A pool cleaner drives on sponge rollers of 47.5 mm radius, and needs an endless track on each side that helps only where its belly meets a step or drain cover. Put the datum midway between the two wheel axes. The wheels lie at ±182 mm and have two toothed rims each, 34.5 mm in radius and 21 mm apart inside; the track may be 28 mm wide overall. Each rim has 18 pockets, 2.5 deep, 7.2 wide at the top and 5.8 at the bottom. A drive belt runs inside the rims, out to a radius of 26.6 mm. Flanged guide rollers of 11 mm radius, 21 mm between flanges, stand at ±100 mm, 59.5 above the axes, and at ±71 mm, 18.5 below. The upper ones adjust by ±4 mm in height. One wheel passes up to 3.8 N m. The track lives in chlorinated water and sun; 12,000 a year.

On a flat floor the sponges must carry everything, so the lugs may reach less than 47.5 mm from the wheel axis. With the track stretched on they reach 44 mm, which leaves 3.5 mm.

EPDM resists chlorine and sun and stretches over the wheels at assembly. The track is press moulded as a closed loop, parted along its middle. It is made 0.5 mm inside its running line, about 3 mm short in 960, so it goes on slightly tight; the upper guides take up later stretch.

Eighty teeth along each edge match the rims' pitch of 12 mm. The 3.8 N m is 110 N at the rim, shared by about 15 teeth on the two rims, so some 7 N each. Between the rims a band 20.4 mm wide hangs 5 mm inward. It keeps the track from walking off sideways, runs on the guide rollers and still clears the belt. Outside are 42 half-round lugs across the full width, 5.5 mm high.

CAD program (CadQuery, mm):

```python
"""Track. Here x runs along the travel and y up; the origin lies on the floor, 47.5 below the brief's datum."""

import math
import cadquery as cq

BOTH = (1, -1)
AXLE_Y = 182
AXLE_Z = 47.5
TRACK_W = 28
RIM_R = 34.5
RIM_W = 3.5
TRACK_T = 3.5
LUG_H = 5.5
LUGS = 42
TRACK_TEETH = 80
COG_H = 2.5
COG_W = 5.4
BAND_H = 5
TRACK_STRETCH = 0.5  # the track is stretched on: its inside is drawn this far into wheels and guides
GUIDE_R = 11
UPPER_GUIDE = (100, 107, 90, 4)  # it takes up the track's length by 3 each way


def band(circles):
    """A band laid counter-clockwise round circles (x, y, r); one with a negative r presses on its back.
    Gives for each circle the angles at which the band arrives and which it wraps, and the straight run to the next."""
    pairs = [(b[0] - a[0], b[1] - a[1], a[2] - b[2]) for a, b in zip(circles, circles[1:] + circles[:1])]
    leaves = [math.atan2(dy, dx) - math.acos(dr / math.hypot(dx, dy)) for dx, dy, dr in pairs]
    return [(leaves[k - 1], (leaves[k] - leaves[k - 1]) % math.tau - math.tau * (circles[k][2] < 0), math.sqrt(dx**2 + dy**2 - dr**2)) for k, (dx, dy, dr) in enumerate(pairs)]


def band_length(circles, count=None):
    """The length of the band, or from where it arrives on the first circle to where it arrives on the one after count."""
    return sum(r * wrap + run for (_, _, r), (_, wrap, run) in zip(circles[:count], band(circles)))


def band_point(circles, s, out=0):
    """The point s along the band, and out beyond it."""
    s %= band_length(circles)
    for (x, y, r), (arrives, wrap, run) in zip(circles, band(circles)):
        if s <= r * wrap + run + 1e-6:
            a, ahead = arrives + min(s, r * wrap) / r, max(0, s - r * wrap)
            return x + (r + out) * math.cos(a) - ahead * math.sin(a), y + (r + out) * math.sin(a) + ahead * math.cos(a)
        s -= r * wrap + run


def across(width):
    """The workplane from which a width is extruded evenly about the middle."""
    return cq.Workplane("XY").workplane(offset=-width / 2)


def loop(circles, width, grow=0):
    """All that a band encloses, grown outward."""
    on = lambda c, a: (c[0] + (c[2] + grow) * math.cos(a), c[1] + (c[2] + grow) * math.sin(a))
    runs = band(circles)
    outline = across(width).moveTo(*on(circles[0], runs[0][0]))
    for circle, ahead, (arrives, wrap, _) in zip(circles, circles[1:] + circles[:1], runs):
        outline = outline.threePointArc(on(circle, arrives + wrap / 2), on(circle, arrives + wrap))
        outline = outline.lineTo(*on(ahead, arrives + wrap))
    return outline.close().extrude(width)


TRACK = [(y * s, z, r - TRACK_STRETCH) for s in BOTH for y, z, r in [(AXLE_Y, AXLE_Z, RIM_R), (*UPPER_GUIDE[:2], GUIDE_R + BAND_H)][::s]]
TRACK_PITCH = band_length(TRACK) / TRACK_TEETH
TRACK_TOP = band_length(TRACK, 2) - UPPER_GUIDE[0]

cog = [(-COG_W / 2 - 0.2, 0.8), (0.5 - COG_W / 2, -COG_H), (COG_W / 2 - 0.5, -COG_H), (COG_W / 2 + 0.2, 0.8)]
base = TRACK_T + TRACK_STRETCH

lugs = (
    across(TRACK_W)
    .pushPoints([band_point(TRACK, TRACK_TOP + (k + 0.5) * band_length(TRACK) / LUGS, base + LUG_H - 8.5) for k in range(LUGS)])
    .circle(8.5)
    .extrude(TRACK_W)
)

teeth = across(TRACK_W)
for k in range(TRACK_TEETH):  # teeth along both edges mesh with the wheels' rims
    teeth = teeth.polyline([band_point(TRACK, TRACK_TOP + k * TRACK_PITCH + u, out) for u, out in cog[::-1]]).close()
teeth = teeth.extrude(TRACK_W)

# the band runs between the wheels' rims and on the guide rollers
band_w = TRACK_W - 2 * (RIM_W + 0.3)
inner_band = loop(TRACK, band_w, 1).cut(loop(TRACK, band_w, -BAND_H))

track = loop(TRACK, TRACK_W, base).union(lugs).cut(loop(TRACK, TRACK_W)).union(teeth).union(inner_band)

result = track
```
